A door hinge that is never oiled needs a bearing at each end of its turning steel knuckle, 400,000 a year. The knuckle is 15 mm outside and has a 10 mm bore through 270 degrees. The remaining quarter is a square corner, whose two flats lie 5 mm from the axis; one of them runs only 2.6 mm from the round part before the steel bends away. A 7.8 mm steel pin runs through, and the bearing turns on it without binding in wet weather; play across it should be about 0.2 mm as drawn, of which the pin's zinc and the pressing-in take a third. Measured from the knuckle's end face, the next steel face is 3.45 mm away. An opposing 15 mm polyamide flange shares that space equally, with 0.25 mm left free. The joint carries up to 1,200 N along the pin, with some tilt, and half of 600 N across it, for 200,000 swings. The bearing must stay put in the knuckle and not turn there.

I mould it in PBT-GF30, a bearing grade with PTFE. It runs dry against polyamide and, unlike polyamide, hardly swells onto the pin.

Half of the 3.2 mm left for flanges gives 1.6 mm. The sliding face, from 4.2 to 7.1 mm radius, is 103 mm², so 1,200 N makes 11.7 MPa on average. Tilt loads one edge several times harder, which is why the grade is fibre-filled.

The sleeve is 8 mm long and about 1 mm thick, with an 8 mm bore at the flange and half a degree of draft. Draft alone would leave it loose at its far end. Seven undrafted ribs, 10.15 mm over their crests, therefore crush into the round part of the bore, with pointed ends as a lead-in. Two 1.2 mm keys lie 0.05 mm off the corner's flats and stop it from turning. The flange's outer edge is bevelled.

The part in FreeCAD (millimetres):

```python
"""Door bush. z = 0 is the flange's seat on the knuckle; the sleeve points to -z, and its keys to +y."""

from math import radians, tan

import FreeCAD as App
import Part
from FreeCAD import Vector

T = 2.5
BORE, CURL = 10, 270  # a knuckle is sized on a mandrel, and ends in a straight tip
FLANGE_T, BEVEL_L, BEVEL_H = 1.6, 0.7, 0.4  # the bevels of two flanges make a shallow groove
SLEEVE_L, SLEEVE_TIGHT = 8, 0.1  # tight at the root of its draft
RIBS, RIB_D, RIB_L, RIB_TIGHT = 7, 1, 6.5, 0.15  # crush ribs round the curl
KEY_D, KEY_AT, KEY_PLAY = 1.2, 2.5, 0.05  # a key lies on each flat of the knuckle's corner
BUSH_BORE, BUSH_LEAD = 8, 0.2
DRAFT = 0.5
RI = BORE / 2
RO = BORE / 2 + T
O, Z = Vector(0, 0, 0), Vector(0, 0, 1)

inner, outer, lean = BUSH_BORE / 2, (BORE + SLEEVE_TIGHT) / 2, tan(radians(DRAFT))
key = RI - KEY_PLAY - KEY_D / 2
half = Part.makePolygon([
    Vector(x, 0, z)
    for x, z in [
        (inner, FLANGE_T), (inner + lean * (FLANGE_T + SLEEVE_L), -SLEEVE_L), (outer - lean * SLEEVE_L, -SLEEVE_L),
        (outer, 0), (RO, 0), (RO, FLANGE_T - BEVEL_L), (RO - BEVEL_H, FLANGE_T), (inner, FLANGE_T),
    ]
])
bush = Part.Face(half).revolve(O, Z, 360)
rims = [
    e for e in bush.Edges
    if isinstance(e.Curve, Part.Circle)
    and (e.Curve.Center.z < -SLEEVE_L + 0.001 or e.Curve.Radius < inner + 0.001)
]
bush = bush.makeChamfer(BUSH_LEAD, rims)

# ribs and keys are drawn on the -x side, so that their seams end up inside the sleeve's wall
rib_at = Vector(-(BORE + RIB_TIGHT - RIB_D) / 2, 0, -RIB_L)
rib = Part.makeCylinder(RIB_D / 2, RIB_L, rib_at)
tip = Part.makeCone(0, RIB_D / 2, RIB_D, rib_at - Vector(0, 0, RIB_D))  # lead-in
rib_angles = [90 - CURL / 2 + i * CURL / (RIBS - 1) for i in range(RIBS)]
ribs = [rib.rotated(O, Z, a) for a in rib_angles]
tips = [tip.rotated(O, Z, a) for a in rib_angles]
keys = [
    Part.makeCylinder(KEY_D / 2, RIB_L, Vector(-x, -y, -RIB_L)).rotated(O, Z, -135)
    for x, y in [(key, KEY_AT), (KEY_AT, key)]
]

result = bush.multiFuse(ribs + keys + tips).removeSplitter()
Part.show(result)
```
